A double-acting cylinder of 45 mm bore needs a piston that seals 210 bar from either side, moves 400 mm between stop faces 436 mm apart, and itself stops on both with up to 45 kN. Its datum is the face toward the rod: there it seats on the rod's shoulder, over a 17.97 mm land with an O-ring, 10 mm long, and an M16x1.5 thread that ends at 34 mm, and there it meets the head cap, which has a 25.4 mm rod bore and an oil hole 17 to 20 mm from the axis. From that stop, oil at 184 bar must at once pull 14.7 kN, and from the other, where the base cap lets the oil in through a 32 mm recess, push 24.5 kN; the rod's only other guide is centred 7 mm beyond the head cap's stop face, and 3,000 pistons are needed a year, running in oil at -20 °C and above.

Stop faces 436 mm apart and a 400 mm stroke make the piston 36 mm long. It is C45, with outside, grooves, bore and thread turned in one chucking so that they run true.

At 44.6 mm it clears the bore by 0.2 mm all round and runs on a wear band. That band's 10 mm groove lies at the end away from the rod, which puts the two guides 36 mm apart between centres at full stroke. Nearer the rod they would be closer still. One seal ring over an O-ring, in a 3.2 mm groove, holds pressure from both sides.

A boss of 31 mm diameter, 1.5 mm high, meets the head cap. A flat face would cover the oil hole. Round the boss 836 mm² stays open, so 184 bar starts the pull with 18.4 × 836 = 15.4 kN. The boss bears on 248 mm², or 181 MPa at 45 kN.

A boss of 36 mm diameter, 1 mm high, meets the base cap round the 32 mm recess. A flat face would cover the cap there: until oil crept between the faces, 184 bar would act on 804 mm² and give 14.8 kN, 9.7 kN too little. A slot 3 mm wide and 1 mm deep, right across the boss and clear of the spanner's holes, feeds the ring round it. So 1,389 mm² is open and the push starts with 18.4 × 1,389 = 25.6 kN. The boss bears on 202 mm², or 223 MPa at 45 kN, which C45 stands. The band's groove ends 1 mm short of the turned-back face, which leaves it a lip.

Two 4 mm holes in the far face take a pin spanner for tightening.

The part in OpenSCAD (millimetres):

```openscad
// Piston.

$fn = 96;

STROKE = 400;
BASE_AT = 64;
HEAD_AT = -317;
BORE = 45;  // the rated push takes 154 bar and the rated pull 134
BASE_SOCKET = 34;
HEAD_SOCKET = 21;
PISTON_D = 44.6;
PISTON_BOSS_D = 31;
PISTON_BOSS_L = 1.5;
BASE_BOSS_D = 36;  // meets the base cap round its 32 mm recess
BASE_BOSS_L = 1;
BASE_BOSS_SLOT = 3;  // lets oil through to the ring round the boss
PISTON_BAND_GROOVE = [42, 24, 10];  // root diameter, start, width
PISTON_SEAL_GROOVE = [37.5, 10, 3.2];
SPANNER_HOLE = 4;
SPANNER_R = 13;
SPANNER_DEPTH = 5;
LAND_D = 18;
LAND_L = 10;
ROD_THREAD = 16;
PISTON_AT = HEAD_AT - HEAD_SOCKET + STROKE;
PISTON_L = BASE_AT + BASE_SOCKET - PISTON_AT;
eps = 0.01;

PISTON_OUTSIDE = [
    [PISTON_BOSS_D, 0],
    [PISTON_BOSS_D, PISTON_BOSS_L],
    [PISTON_D - 1, PISTON_BOSS_L],
    [PISTON_D, PISTON_BOSS_L + 0.5],
    [PISTON_D, PISTON_L - BASE_BOSS_L - 0.5],
    [PISTON_D - 1, PISTON_L - BASE_BOSS_L],
    [BASE_BOSS_D, PISTON_L - BASE_BOSS_L],
    [BASE_BOSS_D, PISTON_L]
];

PISTON_BORE = [
    [ROD_THREAD, PISTON_L],
    [ROD_THREAD, LAND_L + (LAND_D - ROD_THREAD) / 2],
    [LAND_D, LAND_L],
    [LAND_D, 1.2],
    [LAND_D + 1, 0]
];

// Section through (diameter, z) points.
module section(profile) {
    polygon([for (p = profile) [p[0] / 2, p[1]]]);
}

// Section of a groove that opens at the surface diameter.
module groove(sizes, surface) {
    translate([sizes[0] / 2, sizes[1]])
        square([(surface - sizes[0]) / 2, sizes[2]]);
}

difference() {
    rotate_extrude()
        difference() {
            section(concat(PISTON_OUTSIDE, PISTON_BORE));
            for (sizes = [PISTON_SEAL_GROOVE, PISTON_BAND_GROOVE])
                groove(sizes, BORE);
        }

    for (x = [SPANNER_R, -SPANNER_R])
        translate([x, 0, PISTON_L - SPANNER_DEPTH])
            cylinder(d = SPANNER_HOLE, h = SPANNER_DEPTH + eps);

    // Slot across the base cap's boss, square to the line of the spanner's holes.
    translate([-BASE_BOSS_SLOT / 2, -BORE / 2, PISTON_L - BASE_BOSS_L])
        cube([BASE_BOSS_SLOT, BORE, BASE_BOSS_L + eps]);
}
```
